This piece joins a servo motor, a strain wave reducer and a robot's base on one vertical axis, and lets motor and reducer drop in as a unit. Heights count from the base's top face and angles from the rear.

- Base: 84 mm bore, twelve M4 threads on 116 mm from 15°, and a 4 mm dowel at 0°, 58 mm out.
- Motor: face 9 mm down, 50 mm pilot, four M5 screws on 70 mm from 45°, 80 mm across corners, sealed by a 50 x 1.5 mm O-ring.
- Reducer: seat 9 mm up, 67 mm pilot 2.8 mm high, eight M5 threads on 96 mm from 22.5°, its own face seal.

A 5 mm setting pin enters from above at 180°, 58 mm out. Peak torque is 127 N m, tilt about 65 N m, and grease must stay in. The yearly need is 600.

Motor and reducer must share an axis, so this is a round part turned from 6061-T6 with both pilot bores cut in one chucking. It is then drilled from both sides.

A flange 126 mm across and 9 mm thick lies on the base. A 9 mm spigot, 0.04 mm under the 84 mm bore, centres it and carries the motor at the required depth. The motor's corners pass the same bore, so the unit drops in whole.

The reducer's screws enter from below, where the base covers them. Their heads therefore sink 5.3 mm, which leaves 3.7 mm of metal under each. At peak torque each carries 127 / (8 × 0.048) = 331 N. The base screws sink 4.5 mm from above and carry 182 N each.

The motor's threads are blind, so no grease leaks along them. A recess 1.2 mm deep squeezes the 1.5 mm O-ring by 20%. The dowel hole fixes the angle, so the reamed 5 mm hole opposite gives a true zero.

The part in CadQuery (millimetres):

```python
"""Shoulder plate. Here z counts from the table, 156 mm below the base's top face, and +x points to the rear."""

import cadquery as cq

PITCH = {5: 0.8}
CLEAR = {4: 4.5, 5: 5.5}
LEAD_IN = 0.5
PILOT_PLAY = 0.04
DOWEL_FREE = 4.02
ZERO_PIN = 5

MOTOR_PILOT, MOTOR_PCD, MOTOR_SCREW = 50, 70, 5
GEAR_PCD, GEAR_PILOT = 96, 67
GEAR_SCREWS = 8
GEAR_SCREW_START = 22.5
MOTOR_SETBACK = 18
SEAL_DEPTH, SEAL_WIDTH, SEAL_LEAD_IN = 1.2, 2.1, 0.3  # the recess for the motor's O-ring, which is squeezed by 20%
BASE_TOP = 156
PLATE_D, PLATE_TOP, PLATE_SPIGOT, PLATE_PCD, PLATE_SINK, PLATE_EDGE = 126, 165, 84, 116, 4.5, 0.4
SHOULDER_MOTOR_Z = PLATE_TOP - MOTOR_SETBACK
PILOT_SEAT = 3


def turned(*profile):
    """Revolves a profile of (diameter, z) about the upright axis."""
    return cq.Workplane("XZ").polyline([(d / 2, z) for d, z in profile]).close().revolve(360, (0, 0), (0, 1))


spigot, edge = PLATE_SPIGOT - PILOT_PLAY, 2 * LEAD_IN
recess, floor = MOTOR_PILOT + 2 * SEAL_WIDTH, SHOULDER_MOTOR_Z + SEAL_DEPTH

plate = turned(
    # the spigot and the rim
    (recess, SHOULDER_MOTOR_Z),
    (spigot - edge, SHOULDER_MOTOR_Z),
    (spigot, SHOULDER_MOTOR_Z + LEAD_IN),
    (spigot, BASE_TOP),
    (PLATE_D - 2 * PLATE_EDGE, BASE_TOP),
    (PLATE_D, BASE_TOP + PLATE_EDGE),
    (PLATE_D, PLATE_TOP - PLATE_EDGE),
    (PLATE_D - 2 * PLATE_EDGE, PLATE_TOP),
    # the reducer's seat, with a lead-in at its mouth
    (GEAR_PILOT + 2 * LEAD_IN, PLATE_TOP),
    (GEAR_PILOT, PLATE_TOP - LEAD_IN),
    (GEAR_PILOT, PLATE_TOP - PILOT_SEAT),
    # the bore for the motor's pilot, with a recess for the O-ring that lies round the pilot's root
    (MOTOR_PILOT, PLATE_TOP - PILOT_SEAT),
    (MOTOR_PILOT, floor + SEAL_LEAD_IN),
    (MOTOR_PILOT + 2 * SEAL_LEAD_IN, floor),
    (recess, floor),
)

# "YX" faces down, so its holes run upwards
top = cq.Workplane("XY", origin=(0, 0, PLATE_TOP))
underside = cq.Workplane("YX", origin=(0, 0, BASE_TOP))
motor_face = cq.Workplane("YX", origin=(0, 0, SHOULDER_MOTOR_Z))

# screws to the base
plate = plate.copyWorkplane(top).polarArray(PLATE_PCD / 2, 15, 360, 12).cboreHole(CLEAR[4], 7.5, PLATE_SINK)

# screws to the reducer
plate = (
    plate.copyWorkplane(underside)
    .polarArray(GEAR_PCD / 2, GEAR_SCREW_START, 360, GEAR_SCREWS)
    .cboreHole(CLEAR[5], 9.5, 5.3)
)

# the motor's blind threads, with three pitches of core hole under them
thread, pitch = 10.5, PITCH[MOTOR_SCREW]
plate = (
    plate.copyWorkplane(motor_face)
    .polarArray(MOTOR_PCD / 2, 45, 360, 4)
    .cboreHole(MOTOR_SCREW - pitch, MOTOR_SCREW, thread, thread + 3 * pitch)
)

# the zero hole, and the hole for the dowel that clocks the plate
plate = plate.copyWorkplane(top).pushPoints([(-PLATE_PCD / 2, 0)]).hole(ZERO_PIN)
plate = plate.copyWorkplane(top).pushPoints([(PLATE_PCD / 2, 0)]).hole(DOWEL_FREE)

result = plate
```
